Two of these parts, 60 mm apart, join a panel lifter's mast to the 25 mm bar that hangs in the crane hook. Measured from the bar's centre, the mast's head is a 60 mm square steel tube whose axis runs from 240 mm ahead and 400 mm below to 135 mm ahead and 391 mm below. Each part is fixed to one side of it. With the panel upright, the lifter's arms turn past behind the legs: they reach up to 102 mm below the bar and forward to 12 mm ahead of it. Each leg carries 4.4 kN straight down from the bar, and 8.3 kN in a proof test that must leave no lasting set. Yearly need: 400.

The arms decide the shape. The leg stays on the mast's side until it is above their tips, then turns back to the bar round a 40 mm hollow. At the tips' height its rear edge is about 44 mm ahead of the bar, so they pass with some 30 mm to spare.

Bending grows towards the mast, and so does the width, from 29 mm near the top to 39 mm just above the tube. There the load acts 133 mm away: 4.4 kN gives 585 N·m and about 160 MPa in 15 mm plate. The proof load brings about 300 MPa, below the 355 MPa yield of S355. A 12 mm plate would yield.

The foot lies along about 115 mm of the tube's side to give the weld length. The eye is 48 mm across, with a 25.4 mm hole for the bar. One laser cut makes the whole profile, and both legs are the same piece.

The model, in CadQuery:

```python
"""Bail leg. X points backwards and Y up; the bar's centre, HOOK, lies 1200 mm above the origin."""

import math
import cadquery as cq

HOOK = (0, 1200)
BAIL_D = 25
BAIL_EYE_R = 24
LEG_T, LEG_TOE, LEG_HEEL = 15, (-245, 820, 6), (-142, 797, 14)  # (x, y, radius)
LEG_ROOT, LEG_KNEE, LEG_BACK = (-182, 860, -30), (-26, 1118, 40), (1, 1108, -40)


def belt(*wheels):
    """An outline that runs anticlockwise round circles (x, y, r) like a belt; a negative radius is a hollow corner."""
    runs = []
    for (x, y, r), (u, v, s) in zip(wheels, wheels[1:] + wheels[:1]):
        way = math.atan2(v - y, u - x) + math.asin((r - s) / math.hypot(u - x, v - y))
        out_x, out_y = math.sin(way), -math.cos(way)
        runs.append(((x + out_x * r, y + out_y * r), (u + out_x * s, v + out_y * s)))
    outline = cq.Workplane("XY").moveTo(*runs[0][0])
    for (_, b), (c, _) in zip(runs, runs[1:] + runs[:1]):
        outline = outline.lineTo(*b).tangentArcPoint(c, relative=False)
    return outline.close()


outline = belt(LEG_TOE, LEG_HEEL, LEG_BACK, (*HOOK, BAIL_EYE_R), LEG_KNEE, LEG_ROOT)

result = outline.moveTo(*HOOK).circle((BAIL_D + 0.4) / 2).extrude(LEG_T)
```
